- Removable cap over an inspection window and a locating pin on top of a motor housing.
- Datum: midpoint between its two screws, on the flat housing top; x forward, y across.
- Window: 15 mm across by 4.4 mm, centred at x = −5.7. Pin: 2 mm across, at x = 6.5, standing 1.55 mm proud.
- Threads: M2.5 at y = ±8.8, open to the inside. Stator iron lies 3.7 mm below the surface there, so screws must stop short of it.
- Seal: a sponge gasket 1.5 mm thick, to be held at 1 mm.
- Room: the housing ends at x = −11; cables pass 15 mm above.
- Live 24 V motor joints lie under the window. Splashes outside, up to about 100 °C.
- 6,000 a year.

The cap covers live joints on a warm housing, so it is insulating: flame-retardant nylon with 30% glass, moulded in a plain two-plate tool. The sides lean in by 6.6 to 9.9°, which frees it easily.

The base is 20.6 by 25.4 mm, enough to surround window, pin and screws. A skirt 0.8 mm wide lands on the housing, and inside it the rim stands back 1 mm. That step sets the gasket's squeeze and stops the screws from crushing it.

The cap is 10.3 mm high, hollow, with 1.8 mm walls. Each screw bears on a solid boss 8 mm above the housing, in a recess 5.8 mm wide that runs out through the end wall. An M2.5 × 12 screw with 1.1 mm of captive washers then reaches 12 − 1.1 − 8 = 2.9 mm into the housing. Without the washers it would reach 4 mm and strike the iron at 3.7 mm. A shallow dimple marks the front wall.

CAD program (CadQuery, mm):

```python
"""Top cap."""

import cadquery as cq

EDGE = 0.4
DRAFT = 1
SCREW_CLEAR = 2.8
CAP_BASE, CAP_TOP, CAP_H, CAP_R, CAP_EDGE = (20.6, 25.4), (18.2, 21.8), 10.3, 1.3, 0.8
MARK_D, MARK_DEEP, MARK_H = 1.4, 0.1, 4.5  # a shallow dimple in its front wall
CAP_SCREW_Y = 8.8
RECESS_W = 5.8
RECESS_DEEP = 2.3
CAP_WALL = 1.8
CAP_BOSS = 5.2
SKIRT = 0.8
GASKET_GAP = 1


def cap_size(z, inset):
    return [b + (t - b) * z / CAP_H - 2 * inset for b, t in zip(CAP_BASE, CAP_TOP)]


def cap_section(z, inset):
    section = cq.Sketch().rect(*cap_size(z, inset)).vertices().fillet(max(CAP_R - inset, 0.5))
    return section.moved(cq.Location((0, 0, z)))


def cap_slots(z, width):
    """A round-ended slot from each screw out past the cap's end."""
    return (
        cq.Workplane("XY", origin=(0, 0, z))
        .pushPoints([(0, 2 * CAP_SCREW_Y), (0, -2 * CAP_SCREW_Y)])
        .slot2D(2 * CAP_SCREW_Y + width, width, 90)
    )


seat, roof = CAP_H - RECESS_DEEP, CAP_H - CAP_WALL
room = (
    cq.Workplane("XY")
    .placeSketch(cap_section(0, CAP_WALL), cap_section(roof, CAP_WALL))
    .loft(ruled=True)
    .faces(">Z")
    .edges()
    .fillet(EDGE)
    .cut(cap_slots(0, CAP_BOSS).extrude(roof, taper=-DRAFT))
    .cut(cap_slots(seat - CAP_WALL, RECESS_W + 2 * CAP_WALL).extrude(roof, taper=-DRAFT))
)
skirt = (
    cq.Workplane("XY")
    .placeSketch(cap_section(0, SKIRT), cap_section(GASKET_GAP, SKIRT))
    .loft(ruled=True)
)
screws = (
    cq.Workplane("XY", origin=(0, 0, seat))
    .workplane(invert=True)
    .pushPoints([(0, CAP_SCREW_Y), (0, -CAP_SCREW_Y)])
    .circle(SCREW_CLEAR / 2)
    .extrude(seat, taper=-0.6 * DRAFT)
)
ball = MARK_D**2 / (8 * MARK_DEEP)
lean = CAP_BASE[0] - CAP_TOP[0]
wall = cq.Plane(
    origin=(cap_size(MARK_H, 0)[0] / 2, 0, MARK_H),
    xDir=(2 * CAP_H, 0, lean),
    normal=(-lean, 0, 2 * CAP_H),
)
mark = cq.Workplane(wall).center(ball - MARK_DEEP, 0).sphere(ball)

cap = (
    cq.Workplane("XY")
    .placeSketch(cap_section(0, 0), cap_section(CAP_H, 0))
    .loft(ruled=True)
    .faces(">Z")
    .edges()
    .fillet(CAP_EDGE)
    .cut(room)
    .cut(skirt)
    .cut(cap_slots(seat, RECESS_W).extrude(CAP_H, taper=-2 * DRAFT))
    .cut(screws)
    .cut(mark)
)

result = cap
```
